In each of the four corners of an electrophoresis chamber, a post must hold down and screen a bare 0.25 mm platinum wire, which makes 8,000 posts a year. Measured from the corner at the rim, and upwards from the floor, the wire lies on the floor along the corner's diagonal and rises 1.3 mm from both walls; in two corners it leaves through the wall at 47.3 mm, in the other two it ends behind the post at 16.5 mm, and a lid rests on the rim at 49.5 mm. The polycarbonate walls lean in by 1° towards the floor, and a rib 1.6 mm proud of each wall has its near face 6.2 mm from the corner at the rim, leaning 1° the other way; buffer near pH 8 stands 33 mm deep, and the chamber is rinsed with deionised water.

The pocket between walls and ribs tapers towards the floor, so I taper the post by the same 1°. It drops in from above with a 0.1 mm glue gap, and the taper doubles as mould draft. Polycarbonate matches the chamber, so post and wall expand alike.

The front is a slanting wall across the corner, 3.1 mm thick at the top and 1.4 mm at the foot. It keeps fingers and trays off the thin riser. Behind it the corner is left open as a passage, with sides of 3.2 mm at the top, because the wire stands there.

A 1.5 mm cap closes the passage flush with the rim, so the lid can sit flat. Its underside is at 48 mm, about 0.6 mm above the wire that leaves through the wall. At the foot, a notch 1 mm wide and 0.5 mm high passes over the 0.25 mm wire and keeps it near the floor.

The post is symmetrical about the corner's diagonal, so one moulding fits all four corners.

CAD program (OpenSCAD, mm):

```openscad
// Corner post. Holds the wire down and screens its riser.
// In plan the origin is the post's own corner at the rim, 0.1 mm in from both chamber walls;
// z = 0 lies 2.5 mm below the chamber's floor, so the floor is at z = WALL and the rim at z = RIM_Z.

$fn = 96;
eps = 0.01;

DRAFT = 1;
RIM_Z = 52;
WALL = 2.5;
POST = 6;
POST_EDGE = 1.6;
POST_BACK = 3.2;
CARRIER_T = 1.5;

// A plan profile extruded from z0 down to z1, narrowing on the way.
module drafted(z0, z1, angle = DRAFT) {
    hull() {
        translate([0, 0, z0 - eps])
            linear_extrude(eps)
                children();
        translate([0, 0, z1])
            linear_extrude(eps)
                offset(delta = -(z0 - z1) * tan(angle))
                    children();
    }
}

// Distance of the leaning back face from the corner, along the diagonal.
function back(z) = POST_BACK / sqrt(2) + (RIM_Z - z) * tan(DRAFT);

// The space behind the post, under the full corner at its head.
module back_space() {
    foot = WALL - 1;
    head = RIM_Z - CARRIER_T;
    rotate([90, 0, 45])
        linear_extrude(3 * POST, center = true)
            polygon([[-1, foot], [back(foot), foot], [back(head), head], [-1, head]]);
}

difference() {
    drafted(RIM_Z, WALL)
        polygon([[0, 0], [POST, 0], [POST, POST_EDGE], [POST_EDGE, POST], [0, POST]]);
    back_space();
    translate([0, 0, WALL])
        rotate([0, 0, 45])
            cube([3 * POST, 1, 1], center = true); // notch over the wire
}
```
